- Holds and guides a sprung bolt that locks a swinging latch over the work.
- Datum: the front of the turning faceplate that it stands on.
- Faceplate: a 32 mm bore, 23.8 mm deep, open behind, where a washer and an M12 screw can be reached.
- Latch: 25 mm thick, its near face at 92 mm. A 10 mm stop pin in it lands on the post's side, 24 mm from the post's axis.
- Bolt: 16 mm across, 55 mm long, nose 11 mm out when shut, travel 12 mm. It runs in a dry bush 16 x 18 x 15 mm. A spring behind it, 14 mm across, needs 28 mm when shut.
- Bolt handle: 10 mm across, 22 mm behind the post's end when shut. It must be securable there.
- Load: 2.5 kN across the bolt's nose.
- Dust and spatter. 40 a year.

The post is a cantilever and a barrel in one, turned from 42CrMo4 bar. It is 91 mm long, which leaves 1 mm to the latch, and 38 mm across, which meets the stop pin at 24 mm.

The bolt's load acts 97 mm out and bends the 32 mm tenon: 2450 N x 97 mm / 3180 mm³ = 75 MPa. The tenon is 0.05 mm oversize for a press fit, and an M12 thread in its end lets a screw draw the shoulder home.

The bore is 16.25 mm wide and 72 mm deep, for bolt and spring. Its mouth is opened to 18 mm for the bush, which takes the side load where it is greatest.

A slot 10.5 mm wide guides the handle and ends its 12 mm travel. Beside its outer end is a notch. The handle turns into it by 52° only when the bolt is fully out, and then nothing can draw the bolt.

The part in CadQuery (millimetres):

```python
"""Tail lock post."""

import math
import cadquery as cq

PITCH = {4: 0.7, 5: 0.8, 6: 1, 8: 1.25, 10: 1.5, 12: 1.75, 16: 2, 20: 2.5}  # ISO metric coarse
POINT = 0.5 / math.tan(math.radians(140 / 2))  # a carbide drill's point, per mm of diameter
LEAD_IN = 0.5
POST_D = 38
POST_TENON = 32
TENON_L = 23
PRESS = 0.05
PIN_TAP_DEPTH = 22
TAIL_POST_L = 92
LATCH_PLAY = 1
BOLT_D = 16
BOLT_TRAVEL = 12
BOLT_BORE_L = 72
HANDLE_BACK = 22
BOLT_BORE_D, BOLT_BUSH = 16.25, (BOLT_D, 18, 15)  # a dry-running bush in the post's mouth takes the side load
HANDLE_D = 10
HANDLE_SLOT_W = 10.5


def turned(*profile):
    """Revolves a half section of (diameter, z) points about Z."""
    return (
        cq.Workplane("XZ")
        .polyline([(d / 2, z) for d, z in profile])
        .close()
        .revolve(360, (0, 0, 0), (0, 1, 0))
    )


def tap_drill(d):
    return round(d - PITCH[d] + 0.01, 1)


def tap_drill_depth(d, depth):
    return depth + 2 * PITCH[d]


def tapped(d, depth, z):
    """A blind tapped hole with its drill point, up from z."""
    drill, drill_end = tap_drill(d), z + tap_drill_depth(d, depth)
    return turned((0, z), (d, z), (d, z + depth), (drill, z + depth), (drill, drill_end), (0, drill_end + drill * POINT))


def tenon(d, length):
    """The end of a post that is pressed into a faceplate, as (diameter, z)."""
    return [(0, -length), (d - 1, -length), (d + PRESS, 2 - length), (d + PRESS, 0)]


BOLT_BUSH_DEPTH = BOLT_BUSH[2] + LEAD_IN


def lock_post(length, tenon_length):
    """A barrel for the sprung bolt, with a slot for its handle and a notch beside the slot's outer end."""
    seat, handle = BOLT_BUSH[1], length - HANDLE_BACK
    barrel = turned(
        *tenon(POST_TENON, tenon_length),
        (POST_D, 0),
        (POST_D, length - 1),
        (POST_D - 2, length),
        (seat + 1, length),
        (seat, length - LEAD_IN),
        (seat, length - BOLT_BUSH_DEPTH),
        (BOLT_BORE_D, length - BOLT_BUSH_DEPTH),
        (BOLT_BORE_D, length - BOLT_BORE_L),
        (0, length - BOLT_BORE_L),
    )
    r = HANDLE_SLOT_W / 2
    top = handle + HANDLE_D / 2
    bottom = handle - BOLT_TRAVEL - HANDLE_D / 2
    slot = (
        cq.Workplane("YZ")
        .moveTo(-POST_D, top - HANDLE_SLOT_W)
        .lineTo(-POST_D, top)
        .lineTo(0, top)
        .tangentArcPoint((r, top - r), relative=False)
        .lineTo(r, bottom + r)
        .threePointArc((0, bottom), (-r, bottom + r))
        .lineTo(-r, top - HANDLE_SLOT_W)
        .close()
        .extrude(-POST_D)
    )
    return barrel.cut(slot)


post = lock_post(TAIL_POST_L - LATCH_PLAY, TENON_L).cut(tapped(12, PIN_TAP_DEPTH, -TENON_L))

result = post
```
